The front link joins the thigh side of a prosthetic knee to its lower bracket and carries 5.6 kN of compression at each step. Its upper pivot is the datum; the lower one is 19 mm ahead and 110.5 mm below. The pins are 10 mm above and 12 mm below, held in this link at both ends, and the parts between need 50 mm inside. A 27 mm wide damper lies behind the link and swings forward into it in deep bending, 38 to 77 mm below the datum. At the end of kneeling, two horns on the bracket press forward on it 24.5 mm ahead and 83 to 91 mm below, 20 to 24 mm off the middle. Each pin end has a retaining plate with an M4 screw 17.2 mm from the pivot. An M1.6 screw through the plate locks the pin's cap, 8.1 mm from the pivot and 25 degrees clockwise of the M4 screw, seen from outside. A plastic cover is glued to the link's front; its two pegs need 3 mm holes on the middle line, 32 and 82 mm below the datum. The link itself may reach 42 mm ahead of the datum and 60 mm in width. Sweat and rain; 1,500 a year.

With 5.6 kN at every step and a damper to house, I make the link a channel, open to the rear. It is of titanium grade 2, for low mass and resistance to sweat. Cutting so deep a channel from a solid block would waste most of it, so it starts as a forging and is milled all over.

The sides are 4 mm thick and 58 mm apart outside. Each pin hole takes 2.8 kN; at the upper pin that is 2,800 / (10 x 4) = 70 MPa. The front wall needs only 2.4 mm, since it mainly ties the sides together, and 7 mm inner corners blend it in. Toward the top the inside must stay nearly upright, since the rear link swings up close behind it in full bending. If the outside leaned back faster, the corners would be under 2.4 mm from about 50 mm below the datum and the wall from 35 mm, and both would thin upward to a sharp edge at about 25 mm. So the outside goes up with the inside, and wall and corners keep 2.4 mm up to a blunted top edge. There the inside is 37.8 mm ahead and the front 40.3 mm, within the 42 mm allowed. The plastic cover must follow: I ask its designer to bring it forward, back and front alike, by 2.1 mm at 25 mm below the datum, running out to nothing at 39 mm. A hatch of 28.6 x 39 mm lets the damper through. Below it, pads stand in the corners of the channel, where the horns land close to the side walls. Below the pads the front is open. Three vents in each side save mass. Both pin holes are reamed in line.

The part in CadQuery (millimetres):

```python
"""Front link."""

import math
import cadquery as cq

A = (0, 0)
C = (19, -110.5)
KNEE_PIN = 10
LONG_PIN = 12
LOCK_R = 8.1
LOCK_SCREW = 1.6
KEEPER_LENGTH = 17.2
KEEPER_LOCK = -25
KEEPER_SCREW = 4
KEEPERS = ((A, -45.5), (C, 85))  # pivot, and the way its keeper plate points
FRONT_OUT, FRONT_IN = 29, 25
EDGE = 0.7
LEAD = 0.3
PEG_HOLE = (3, 3)
FRONT_EDGE = ((28.6, -111, 0), (29.6, -86, 80), (33.6, -72, 60), (40.8, -54, 45), (40.8, -35, 30), (40.3, -24.5, 1.5))
FRONT_OUTLINE = ((A, 9.5), (-9.7, -13, 25), (-2.9, -29, 30), (-2.9, -43, 30), (-7.2, -56, 35), (-7.2, -72, 40), (-2.5, -85, 60), (C, 9.6), *FRONT_EDGE[1:], (37, -23.4, 2), (22.6, -9.3, 60))  # the node after the front edge blunts the top of the front wall
FRONT_CORNER = ((6, 4.5, 11, 26), (-6, 16.3, 24, 22.5), (-18, 28.2, 39, 20.8), (-30, 33, 40.6, 20.4), (-42, 33.4, 40.8, 20.4), (-54, 33, 40, 20), (-66, 31.4, 36, 22.5),
                (-78, 28.5, 31.9, 24.8), (-90, 27, 29.5, 26), (-102, 26.7, 29, 26.2), (-114, 26.4, 28.6, 26.3), (-126, 26.2, 28.4, 26.3))  # z, crease x, front x, front y
FRONT_WALL, FRONT_WALL_END, FRONT_INNER_R = 2.4, -91, 7
PAD_X, PAD_IN, PAD_TOP = 24.5, 19.5, -83  # the pads that end flexion stand in the corners of the channel
VENTS = (((9.8, -35.5, 1.6), (3.2, -43.2, 2.5), (12.3, -78.8, 1.6), (15.9, -78.8, 1.6), (17.9, -62.5, 10)),
         ((16.8, -28.1, 1.3), (12.9, -32.8, 2), (19.5, -56.2, 1.3), (22.6, -49.5, 2)),
         ((21.5, -24.1, 1.3), (18.6, -27.8, 2), (23.9, -45.6, 1.3), (26.4, -41.3, 2)))
SHIELD_PEGS = (-32, -82)
HATCH = (14.3, -77, -38, 6.5)


def polar(origin, length, angle):
    return origin[0] + length * math.cos(math.radians(angle)), origin[1] + length * math.sin(math.radians(angle))


def contour(nodes, workplane):
    """A closed wire of tangent lines and arcs, run anticlockwise. A node is a corner (x, y, radius) or a boss ((x, y), radius)."""
    discs = [(cq.Vector(*n[0]), n[1]) if len(n) == 2 else (cq.Vector(*n[:2]), 0) for n in nodes]
    spans = []
    for (p, r), (q, s) in zip(discs, discs[1:] + discs[:1]):
        line = q - p
        angle = math.atan2(line.y, line.x) + math.asin((r - s) / line.Length)
        way = cq.Vector(math.cos(angle), math.sin(angle))
        out = cq.Vector(way.y, -way.x)
        spans.append([p + out * r, q + out * s, way])
    for node, before, after in zip(nodes, spans[-1:] + spans, spans):
        if len(node) == 3:
            back = node[2] * math.tan(before[2].getAngle(after[2]) / 2)
            before[1], after[0] = before[1] - before[2] * back, after[0] + after[2] * back
    wire = workplane.moveTo(spans[0][0].x, spans[0][0].y)
    for (start, end, way), after in zip(spans, spans[1:] + spans[:1]):
        assert (end - start).dot(way) > 0, f"the radii overlap near {start}"
        wire = wire.lineTo(end.x, end.y)
        if (after[0] - end).Length > 1e-6:
            wire = wire.tangentArcPoint((after[0].x, after[0].y), relative=False)
    return wire.close()


def side(nodes, y=0):
    return contour(nodes, cq.Workplane("XZ", origin=(0, y, 0)))


def facing(nodes, x):
    return contour(nodes, cq.Workplane("YZ", origin=(x, 0, 0)))


def window(half, low, high, radius):
    return (-half, low, radius), (half, low, radius), (half, high, radius), (-half, high, radius)


def pin_bore(pivot, d, depth):
    """A hole into the left side on a pivot's axis, with a lead-in."""
    r = d / 2
    return (
        cq.Workplane("XY", origin=(pivot[0], 0, pivot[1]))
        .polyline([(0, FRONT_OUT), (r + LEAD, FRONT_OUT), (r, FRONT_OUT - LEAD), (r, FRONT_OUT - depth), (0, FRONT_OUT - depth)])
        .close()
        .revolve(360, (0, 0, 0), (0, 1, 0))
    )


def screw_holes(points, d, depth, hand):
    """Plain holes into the side hand (-1 right, 1 left)."""
    return cq.Workplane("XZ", origin=(0, hand * FRONT_OUT, 0)).pushPoints(points).circle(d / 2).extrude(hand * depth)


KEEPER_SCREWS = [polar(pivot, KEEPER_LENGTH, angle) for pivot, angle in KEEPERS]
FRONT_LOCKS = {hand: [polar(pivot, LOCK_R, angle - hand * KEEPER_LOCK) for pivot, angle in KEEPERS] for hand in (-1, 1)}


def front_channel(floor, half):
    """Room inside the front link, with round corners; floor is its side view, from below."""
    return (
        side((*floor, (floor[-1][0] - 3, 20, 0), (-30, 20, 0)), half)
        .extrude(2 * half)
        .faces("|Y")
        .edges()
        .filter(lambda e: e.Center().x > 20)
        .fillet(FRONT_INNER_R)
    )


corners = []
for z, crease, fore, y in FRONT_CORNER:
    chord = cq.Vector(fore - crease, y - FRONT_OUT)
    start, end = cq.Vector(crease, FRONT_OUT), cq.Vector(fore, y)
    out = cq.Vector(-chord.y, chord.x)
    before, after = start - chord * 0.12 - out * 0.055, end + chord * 0.15 - out * 0.07
    middle = start + chord * 0.5 + out * 0.1
    corners.append(
        cq.Workplane("XY", origin=(0, 0, z))
        .moveTo(before.x, before.y)
        .threePointArc((middle.x, middle.y), (after.x, after.y))
        .lineTo(after.x + 12, after.y)
        .lineTo(before.x + 25, before.y + 6)
        .lineTo(before.x, before.y + 6)
        .close()
        .val()
    )
corner = cq.Workplane(obj=cq.Solid.makeLoft(corners))
inside = [(x - FRONT_WALL, z, r) for x, z, r in FRONT_EDGE[1:-1]]
(x0, z0, _), (x1, z1, _) = inside[:2]
between_pads = front_channel(((-30, -130, 0), (x0 - 1.6, -130, 0), *inside), PAD_IN)
above_pads = front_channel(((-30, PAD_TOP, 0), (x0 + (x1 - x0) * (PAD_TOP - z0) / (z1 - z0), PAD_TOP, FRONT_INNER_R + 1.5), *inside[1:]), FRONT_IN)

link = side(FRONT_OUTLINE, FRONT_OUT).extrude(2 * FRONT_OUT).faces("|Y").edges().chamfer(EDGE)
link = link.cut(corner).cut(corner.mirror("XZ"))
link = link.cut(between_pads).cut(above_pads)
link = link.cut(facing(window(FRONT_IN, -135, PAD_TOP + 18, FRONT_INNER_R), PAD_X).extrude(-50))
for opening in (window(FRONT_IN, -135, FRONT_WALL_END, FRONT_INNER_R), window(*HATCH)):
    link = link.cut(facing(opening, 0).extrude(50))
for vent in VENTS:
    for hand in (-1, 1):
        link = link.cut(side(vent, hand * (FRONT_IN - 1)).extrude(-hand * 6))
through = FRONT_OUT - FRONT_IN + 1.5
for d, pivot in ((KNEE_PIN, A), (LONG_PIN, C)):
    hole = pin_bore(pivot, d, through)
    link = link.cut(hole).cut(hole.mirror("XZ"))
for hand in (-1, 1):
    link = link.cut(screw_holes(KEEPER_SCREWS, KEEPER_SCREW, through + 1, hand))
    link = link.cut(screw_holes(FRONT_LOCKS[hand], LOCK_SCREW, through, hand))
link = link.cut(
    cq.Workplane("YZ", origin=(23, 0, 0))
    .pushPoints([(0, z) for z in SHIELD_PEGS])
    .circle(PEG_HOLE[0] / 2)
    .extrude(24)
)

result = link
```
